Job: keep a pair of ball bearings down in an aluminium block at the foot of a lifting screw.

Centre on the screw, and take the bearings' top as zero height. The outer ring is 35 across. The inner ring reaches 21.4 and turns, with a 21 mm collar on it. The block's top lies 0.2 lower and is 55 wide. It has four M4 threads at x ±24, y ±22. A sprocket hub, 34 across, turns 5.8 above zero, and a fixed sleeve starts at x 46.5.

Normally the load presses down and this piece only clamps. If the lift is driven onto its lower stop, the screw pulls up with 3 kN. It lives in a dry housing near an oiled chain. Quantity 600 a year.

A flat plate does this, laser cut from stainless 304 with nothing to machine. It is 5 mm thick, measures 61 x 57 and covers the block's width.

The hole is 30. That leaves 2.5 of metal on the outer ring all round, and stays well clear of the inner ring and collar. Since the bearings stand 0.2 proud, the screws' force lands on the ring and not on the block, as long as they are tightened to only 0.5 N m, with liquid thread lock. That gives about 0.6 kN each. At the usual 3 N m they would pull with nearly 4 kN each, and bend the cap down onto the block. The screw holes are 4.5.

Thickness is a compromise. The sprocket hub is wider than the hole and turns 5.8 up, so 5 mm leaves 0.8 of air. In the fault case each screw takes 0.75 kN, and the plate bends across its hole, where only 27 mm of width is left. About 20.5 N m on 113 mm³ gives some 182 MPa, below the 210 at which 304 begins to yield. A 4 mm cap would have 1.8 of air, but only 72 mm³ there: at some 285 MPa it would hold, but take a slight set.

The part in FreeCAD (millimetres):

```python
"""Bearing cap."""

import FreeCAD as App
import Part
from FreeCAD import Vector

FOOT_BACK = 30
FOOT_W = 55
CAP_T, CAP_SCREWS = 5, [(x, y) for x in (-24, 24) for y in (-22, 22)]
CLEAR = {2: 2.1, 3: 3.4, 4: 4.5, 5: 5.5, 6: 6.6, 8: 9}
FOOT_BORE = 28

length, width = 2 * FOOT_BACK + 1, FOOT_W + 2
cap = Part.makeBox(length, width, CAP_T, Vector(-length / 2, -width / 2, 0))

# round the four upright corners
corners = [e for e in cap.Edges if e.BoundBox.ZLength > CAP_T / 2]
cap = cap.makeFillet(4, corners)

holes = [Part.makeCylinder(FOOT_BORE / 2 + 1, CAP_T)]
for x, y in CAP_SCREWS:
    holes.append(Part.makeCylinder(CLEAR[4] / 2, CAP_T, Vector(x, y, 0)))

result = cap.cut(holes)
Part.show(result)
```
